This part holds a wound stator on its axle and carries a sensor board; 5,000 a year. Zero is the stack's middle, plus is toward the board; sizes in mm.

- Stack: bore 37.1, from -17 to 17, with an inward tab 4 wide and 1.8 high at 30 degrees.
- Axle: 24 seat from -13 to 20, with a key at 180 degrees, 6 wide, 25 long and 2.5 proud. A 1.2 circlip follows at 20; its ears, also at 180 degrees, reach 15 from the axis.
- Behind -13 the axle has a 27 collar. A 2 mm sensor lead comes out of it at 0 degrees and must reach the board.
- Board: a ring with a 26 hole, underside at 22, two M2 screws 16.4 from the axis at plus and minus 90 degrees.

Peak torque is 15 N m, and the coils' heat leaves through this part.

Between the 24 mm axle and the 37 mm stack only 6.5 mm of wall is left. There is no hollow worth a casting die at 5,000 a year, so the part is turned from 6061 bar, which also conducts the coils' heat well.

A rear flange 0.8 mm high stops the stack. The key presses the aluminium with 1,250 N / (19 x 2.5 mm) = 26 MPa at peak.

The front face is milled down by 2 mm between two posts. The circlip lies in that gap, and the posts hold the board above it, each with an M2 tapped hole. A recess 34.4 mm across and 6.5 mm deep at the rear leaves 3.7 mm round the collar, where the sensor lead turns into a 3 mm hole, 15.5 mm from the axis, that leads to the board.

The model, in build123d:

```python
"""Small carrier."""

import math
from copy import deepcopy
from types import SimpleNamespace as Sizes
from build123d import *

LEAD_IN = 0.5
DRAFT = 1.5  # degrees, die castings
M2 = Sizes(d=2, pitch=0.4, drill=1.6, clear=2.2, thread=4.5, depth=6)
SMALL = Sizes(name="Small", poles=20, slots=18, stator_r=38.5, slot_r=22, bore_r=18.5, tooth=4.8, magnet_t=2.5, ring_r=42, tab=30)
TAB_W, TAB_H, TAB_PLAY = 4, 1.8, 0.1  # the laminations' key in the carrier, at the frame's angle tab
FLANGE_H, FLANGE_L, RIM_T, SPOKES, SPOKE_T = 0.8, 2.5, 3.5, 6, 4  # stator carrier
LIGHT = Sizes(name="Small", bearing="deep groove ball bearing 61904-2RS, 20 x 37 x 9", d=20, outer=37, tight=0.018, width=9, race=25.6, seal=26, shim=28,
              collar=27, seat=24, end=19, flats=17, key_w=6, key_h=6, key_depth=3.5, clip_d=22.9, clip_t=1.2, groove_w=1.3, hub_r=17.5, wall=3.5, boss_r=21.5)
SEAL_T, SEAL_GAP, SEAL_LIP = 4, 0.5, 1.5
SHIM_T = 0.5  # picked from 0.3 to 0.7 at assembly, for 0.1 of end play at most
CLIP_LAND = 2.2  # beyond the circlip's groove
READER = Sizes(r0=13, r1=23.7, screw_r=16.4, chip_r=20.4, way_r=15.5, way_d=3, recess_r=17.2, pads_r=16.3, post_y=14.6, post_h=2)


def core(name, frame, shaft, stack, seat, bearing, tail, key, turns, wire, through=False):
    """A motor, z = 0 at the middle of its stack. seat, bearing: where the carrier's and the front bearing's seats begin.

    key: its form and length. turns: on each tooth. wire: strands in hand, and their diameter; with the enamel they take 78% of the coil's room at most.
    """
    leads = -stack / 2 - 5
    rear = -bearing if through else leads - 6
    boss = rear - shaft.width - SEAL_GAP - SEAL_T - SEAL_LIP
    clip = stack / 2 + 3 if through else bearing - CLIP_LAND - shaft.groove_w
    return Sizes(name=name, frame=frame, shaft=shaft, stack=stack, seat=seat, bearing=bearing, key=key, turns=turns, wire=wire, leads=leads, rear=rear,
                 shoulder=rear + SHIM_T, boss=boss, end=boss - tail, clip=clip, nose=bearing + shaft.width + 0.5, through=through)


SMALL_CORE = core("Small", SMALL, LIGHT, stack=34, seat=-13, bearing=29, tail=24, key=("A", 25), turns=16, wire=(3, 0.63), through=True)


def outline(points, plane=Plane.XZ):
    """A closed outline; a third number rounds that corner."""
    with BuildSketch(plane) as sketch:
        Polygon(*[p[:2] for p in points], align=None)
        for u, v, radius in (p for p in points if len(p) == 3):
            fillet(sketch.vertices().sort_by_distance((u, v, 0))[0], radius)
    return sketch.sketch


def round_about(shape, count, start=0):
    return [deepcopy(Rot(0, 0, start + 360 * k / count) * shape) for k in range(count)]


def tapped(thread):
    """A blind tapped hole, from z = 0 down."""
    r, core_r = thread.d / 2, thread.drill / 2
    with BuildPart() as hole:
        revolve(outline([(0, 1), (r, 1), (r, -thread.thread), (core_r, -thread.thread), (core_r, -thread.depth), (0, -thread.depth - 0.6 * core_r)]), Axis.Z)
    return hole.part


def pockets(r0, r1, count, rib, depth, floor=True):
    """Cored pockets between radial ribs, from z = 0 up, narrowing by the draft."""
    with BuildPart() as pocket:
        with BuildSketch() as plan:
            Circle(r1)
            Circle(r0, mode=Mode.SUBTRACT)
            with PolarLocations(0, count):
                Rectangle(r1 + 1, rib, align=(Align.MIN, Align.CENTER), mode=Mode.SUBTRACT)
            add(plan.faces().sort_by(Axis.Y)[-1], mode=Mode.REPLACE)
            fillet(plan.vertices(), min(2.5, (r1 - r0) / 2 - 0.4))
        extrude(amount=depth, taper=DRAFT)
        if floor:
            fillet(pocket.edges().group_by(Axis.Z)[-1], 1)
    return Compound(round_about(pocket.part.solid(), count))


def carrier_lines(c):
    """Section of the stator carrier: rim, bore and end hollows. This one is turned all over, and has a recess at the rear only."""
    f, s = c.frame, c.shaft
    bore, inside, rear, front = s.seat / 2, f.bore_r - RIM_T, -c.stack / 2 - FLANGE_L, c.stack / 2
    lean = lambda depth: inside - depth * math.tan(math.radians(DRAFT))
    rim = [(f.bore_r + FLANGE_H, rear), (f.bore_r + FLANGE_H, -front), (f.bore_r, -front), (f.bore_r, front - LEAD_IN), (f.bore_r - LEAD_IN, front)]
    top = c.clip + READER.post_h * c.through
    hole = [(bore + LEAD_IN, top), (bore, top - LEAD_IN), (bore, c.seat + LEAD_IN), (bore + LEAD_IN, c.seat)]
    if c.through:
        rim[-2:] = [(f.bore_r, top - LEAD_IN), (f.bore_r - LEAD_IN, top)]
        return Sizes(rim=rim, front=[], bore=hole, rear=[(READER.recess_r, c.seat), (READER.recess_r, rear)])
    return Sizes(rim=rim, bore=hole,
                 front=[(inside, front), (lean(front - c.clip), c.clip - 1.5, 0.8), (s.hub_r - 0.7, c.clip - 1.5), (s.hub_r - 1, c.clip)],
                 rear=[(s.hub_r - 1, c.seat), (s.hub_r - 0.7, c.seat + 1.5), (lean(c.seat - rear), c.seat + 1.5, 0.8), (inside, rear)])


def carrier_casting(c, section):
    with BuildPart() as part:
        revolve(outline(section), Axis.Z)
        if not c.through:
            windows = Pos(0, 0, c.seat) * pockets(c.shaft.hub_r, c.frame.bore_r - RIM_T - 1, SPOKES, SPOKE_T, (c.clip - c.seat) / 2, floor=False)
            add([windows, windows.mirror(Plane.XY.offset((c.seat + c.clip) / 2))], mode=Mode.SUBTRACT)
    return part.part


def keyway_to(s):
    return s.seat / 2 + s.key_h - s.key_depth + 0.3


c = SMALL_CORE

f, s, lines = c.frame, c.shaft, carrier_lines(c)
with BuildPart() as part:
    add(carrier_casting(c, lines.rim + lines.front + lines.bore + lines.rear))
    Box(keyway_to(s), s.key_w, 2 * c.stack, align=(Align.MAX, Align.CENTER, Align.CENTER), mode=Mode.SUBTRACT)
    with PolarLocations(f.bore_r, 1, f.tab):  # groove for the laminations' tab
        Box(2 * (TAB_H + 0.2), TAB_W + 2 * TAB_PLAY, 2 * c.stack, mode=Mode.SUBTRACT)
    if c.through:
        add([Pos(0, side * READER.screw_r, c.clip + READER.post_h) * tapped(M2) for side in (-1, 1)], mode=Mode.SUBTRACT)
        with Locations((READER.way_r, 0, 0)):
            Cylinder(READER.way_d / 2, 2 * c.stack, mode=Mode.SUBTRACT)
        with Locations((0, 0, c.clip + READER.post_h)):  # the circlip lies between the board's posts
            Box(3 * f.bore_r, 2 * READER.post_y, 2 * READER.post_h, mode=Mode.SUBTRACT)

result = part.part
```
